- Floor of a drone's hull: carries electronics, takes their heat, and holds the cargo rails.
- Datum: centre of the underside, z up.
- Two beams: inner faces y ±309, axes z 17, M4 bolts at x 0, ±80, ±160.
- 40 mm square clamps at (±320, ±320).
- Side panels riveted at x ±323, y ±40, ±120, ±200, ±280; ribs at y ±105, x ±47.5, ±142.5, ±237.5, ±292.
- Battery bays, 108 × 125 over rivet heads, pass at (±82, ±238).
- 40 mm legs pass at (±260, ±260); their sockets take M4 at x ±240, ±280, y ±298.
- Rails: M4 at x ±130, ±260, ±292, y ±138. They pull down with 1.3 kN at touchdown, 18 mm outside the screws; their flanges' inner edges lie at y ±129.5.
- M3 screws: controllers x ±209, ±251, y ±179, ±211; power board (±50, ±36); battery sockets x ±55, ±109, y ±170.
- Sensor cables pass at (0, ±238).
- Rain gets in. 100 a year.

A flat sheet gives every unit a seat and carries heat to the air below. I use 1.5 mm 5052-H32, which folds well, laser-cut because 100 a year don't pay for a die.

- Two flanges, 344 mm long and 27 mm high, are folded up against the beams. Their outer faces are 618 mm apart and set the beams' spacing. Each takes five clinch nuts, so the bolts go in from outside.
- The corners are notched, 1 mm clear of the clamps.
- The bay openings are 109 × 126 mm, so the bays can be lowered through with their rivets in place.
- Twelve clinch nuts hold the rails. Each carries about 1,300 / 12 = 108 N, which the sheet passes to the ribs. But the load hangs 18 mm outside the screws, and the rail's flange pries on its inner edge, 8.5 mm inside them, so each screw pulls with about 108 × 26.5 / 8.5 = 337 N. Round the nut's 7.9 mm body that shears the sheet at only 337 / (π × 7.9 × 1.5) = 9 MPa, but bending counts for more. Each rail's 650 N hangs 51 mm outside the ribs' rivets; if the ribs take it all and the rail spreads it over the sheet's 664 mm, that gives 6 × 650 × 51 / (664 × 1.5²) = 133 MPa. 5052-H32 yields at about 160 MPa, and near the nuts the stress is higher, so the first hull must bear 1.3 kN on its rails without a lasting bend before it flies.
- Leg holes are 41 mm, and cable holes are 20 mm for grommets.
- Five 5 mm drains lie on the middle line.

The long edges are broken on a router, and the plate is anodised.

The model, in build123d:

```python
"""Floor plate."""

from build123d import *

SPAN = 320  # each beam from the middle
BEAM_W = 22
BEAM_H = 34
Z_HIGH = 496
BEAM_BOLTS = range(-160, 161, 80)
BLOCK = 40
BLOCK_R = 3
CLEAR = {3: 3.4, 4: 4.5, 5: 5.5, 10: 10.5}
CLINCH = {3: (4.2, 6.3, 1.5), 4: (5.4, 7.9, 2)}  # shank, body, height
RIVET_HOLE = 3.3
PLATE, PANEL = 1.5, 1
DECK = Z_HIGH + BEAM_H / 2
INNER, OUTER = SPAN - BEAM_W / 2, SPAN + BEAM_W / 2 + PANEL
PLATE_W, FLANGE_L, FLANGE_H, CORNER_NOTCH = 608, 344, 27, BLOCK + 2
EDGE_RIVET_Y = 323
EDGE_RIVETS = range(-280, 281, 80)
SEAM_Y = 105
SEAM_X = (-237.5, -142.5, -47.5, 47.5, 142.5, 237.5)
FEED_HOLE = 20
DRAINS, DRAIN_D = [(x, 0) for x in (-280, -160, 0, 160, 280)], 5  # in the floor plate
LEG_X, LEG_D = 260, 40
SOCKET_BOLT_Y = 20
SOCKET_SCREW_X = 38
BAY_X = 82
BAY_Y = 238
BAY_W = 108
BAY_D = 122
PLUG_Y = 68
POST_X = 27
POWER_HOLES = [(x, y) for x in (-50, 50) for y in (-36, 36)]
ESC_X = (209, 251)
ESC_Y = 186
ESC_HOLES = [(0, -7), (0, 25)]
RAIL_SCREW_Y, RAIL_SCREWS = 138, (-292, -260, -130, 130, 260, 292)
CUT = Mode.SUBTRACT
SIDES = (-1, 1)
QUARTERS = [(-1, -1), (1, -1), (1, 1), (-1, 1)]
HALF_TURNS = [Rot(0, 0, 0), Rot(0, 0, 180)]
BAYS = [turn * Pos(s * BAY_X, -BAY_Y, DECK) for turn in HALF_TURNS for s in SIDES]


def point(place, *xyz):
    return tuple((place * Pos(*xyz)).position)


def in_plan(places, points):
    return [point(place, x, y, 0)[:2] for place in places for x, y in points]


def in_corners(points, about=(0, 0)):
    return [(sx * (about[0] + x), sy * (about[1] + y)) for sx, sy in QUARTERS for x, y in points]


LEGS = in_corners([(LEG_X, LEG_X)])
SOCKET_HOLES = [(SOCKET_SCREW_X, s * SOCKET_BOLT_Y) for s in SIDES]
RIB_RIVETS_X = (RAIL_SCREWS[0], *SEAM_X, RAIL_SCREWS[-1])
RIB_RIVETS = [(x, s * SEAM_Y) for s in SIDES for x in RIB_RIVETS_X]
RAIL_BOLTS = [(x, s * RAIL_SCREW_Y) for s in SIDES for x in RAIL_SCREWS]
SOCKET_POSTS = in_plan(BAYS, [(s * POST_X, PLUG_Y) for s in SIDES])
ESC_SCREWS = in_corners([(x, ESC_Y + y) for x in ESC_X for _, y in ESC_HOLES])


def bent_section(plane, points, t):
    """Section of a bent sheet about its middle line, with an inside radius of one thickness."""
    with BuildLine() as middle:
        Polyline(*points)
    one_face, other_face = (middle.wire().offset_2d(t / 2, Kind.INTERSECTION, side, closed=False) for side in (Side.LEFT, Side.RIGHT))
    with BuildSketch(plane) as section:
        with BuildLine():
            add([one_face, other_face])
            for end in (one_face @ 0, one_face @ 1):
                Line(end, min(other_face @ 0, other_face @ 1, key=lambda p: (p - end).length))
        make_face()
        corners = [Vector(p) for p in points]
        for before, corner, after in zip(corners, corners[1:], corners[2:]):
            inward = (before - corner).normalized() + (after - corner).normalized()
            for way, radius in ((-1, 2 * t), (1, t)):
                fillet(section.vertices().sort_by_distance(corner + inward * way * t / 2)[0], radius)
    return section.sketch


def flanged_plate():
    """The folded blank, drawn upside down and a quarter turn round: outer face on z = 0, and two flanges against which a pair of beams is bolted from outside."""
    edge = INNER - PLATE / 2
    with BuildPart() as plate:
        with BuildSketch():
            RectangleRounded(PLATE_W, 2 * OUTER, 2)
            with Locations([(x, s * EDGE_RIVET_Y) for s in SIDES for x in EDGE_RIVETS]):
                Circle(RIVET_HOLE / 2, mode=CUT)
            with Locations(in_corners(SOCKET_HOLES, (LEG_X, LEG_X))):
                Circle(CLEAR[4] / 2, mode=CUT)
            with GridLocations(2 * SPAN, 2 * SPAN, 2, 2):
                RectangleRounded(CORNER_NOTCH, CORNER_NOTCH, BLOCK_R, mode=CUT)
        extrude(amount=-PLATE)
        extrude(bent_section(Plane.XZ, [(-edge, -FLANGE_H), (-edge, -PLATE / 2), (edge, -PLATE / 2), (edge, -FLANGE_H)], PLATE), FLANGE_L / 2, both=True)
        with BuildSketch(Plane.YZ):
            with Locations([(y, -BEAM_H / 2) for y in BEAM_BOLTS]):
                Circle(CLINCH[4][0] / 2)
        extrude(amount=SPAN, both=True, mode=CUT)
    return plate.part


with BuildPart() as floor:
    add(Rot(0, 0, 90) * Rot(0, 180, 0) * flanged_plate())
    with BuildSketch():
        with Locations(in_plan(BAYS, [(0, 0)])):
            RectangleRounded(BAY_W + 1, BAY_D + 4, 2)
        for d, holes in ((RIVET_HOLE, RIB_RIVETS), (CLEAR[3], POWER_HOLES + SOCKET_POSTS + ESC_SCREWS),
                         (CLINCH[4][0], RAIL_BOLTS), (LEG_D + 1, LEGS), (DRAIN_D, DRAINS), (FEED_HOLE, [(0, s * BAY_Y) for s in SIDES])):
            with Locations(holes):
                Circle(d / 2)
    extrude(amount=PLATE, mode=CUT)

result = floor.part
```
